- Joins the two bent sides of a ukulele body where they meet at the tail.
- Datum: the sides' inner face on the centre line.
- The sides are flat there for 42 mm, centred on the seam, then curve away.
- Top and back are glued to the block's ends. Their inner faces are 71 mm apart at the datum, and the back's closes in by 1 mm in 35 toward the neck.
- A brace on the top ends 13.9 mm from the datum and must stay free.
- No string pull arrives here directly. The seam must survive the instrument being set down hard on its tail.
- 3,000 a year.

The seam needs glue area on both sides of it and something solid behind it. A block 40 mm wide stays within the flat 42 mm, so its face needs no curve. Each side gets 20 × 71 ≈ 1400 mm² of glue.

It is 12 mm thick, which leaves 1.9 mm to the brace's end, so the top can still move there. The inner corners are chamfered by 5 mm, which takes off wood that holds little.

Mahogany is light, steady and glues well. With one section over its whole length, the block is sawn from a moulded bar. The only special cut is the sloping end that meets the back.

The model, in CadQuery:

```python
"""Tail block."""

from math import atan, degrees
import cadquery as cq

BODY_L = 349
DEPTH_NECK, DEPTH_TAIL = 65, 75  # the back is a flat slope without an arch
PLATE_T, SIDE_T = 2, 2
TAIL_BLOCK = (40, 12, 5)
BACK_SLOPE = degrees(atan((DEPTH_TAIL - DEPTH_NECK) / BODY_L))
BACK_SHIFT = 0.15  # centres the leaning back on the sides
ON_BACK = cq.Location((0, BACK_SHIFT, -DEPTH_TAIL), (1, 0, 0), BACK_SLOPE) * cq.Location((0, 0, 0), (0, 1, 0), 180)


def back_plane(inside, y=0):
    """Parallel to the back and so far inside it, for a piece whose origin is y from the tail."""
    return cq.Plane(cq.Location((0, -y, 0)) * ON_BACK * cq.Location((0, 0, -inside)))


def block_section(size):
    """Flat against the sides on y = 0, chamfered toward the inside of the body."""
    w, t, c = size
    return [(-w / 2, 0), (w / 2, 0), (w / 2, t - c), (w / 2 - c, t), (c - w / 2, t), (-w / 2, t - c)]


below_back = cq.Workplane(back_plane(PLATE_T, SIDE_T)).rect(100, 100).extrude(DEPTH_TAIL)

block = (
    cq.Workplane("XY")
    .workplane(offset=-PLATE_T)
    .polyline(block_section(TAIL_BLOCK))
    .close()
    .extrude(-DEPTH_TAIL)
    .cut(below_back)
)

result = block
```
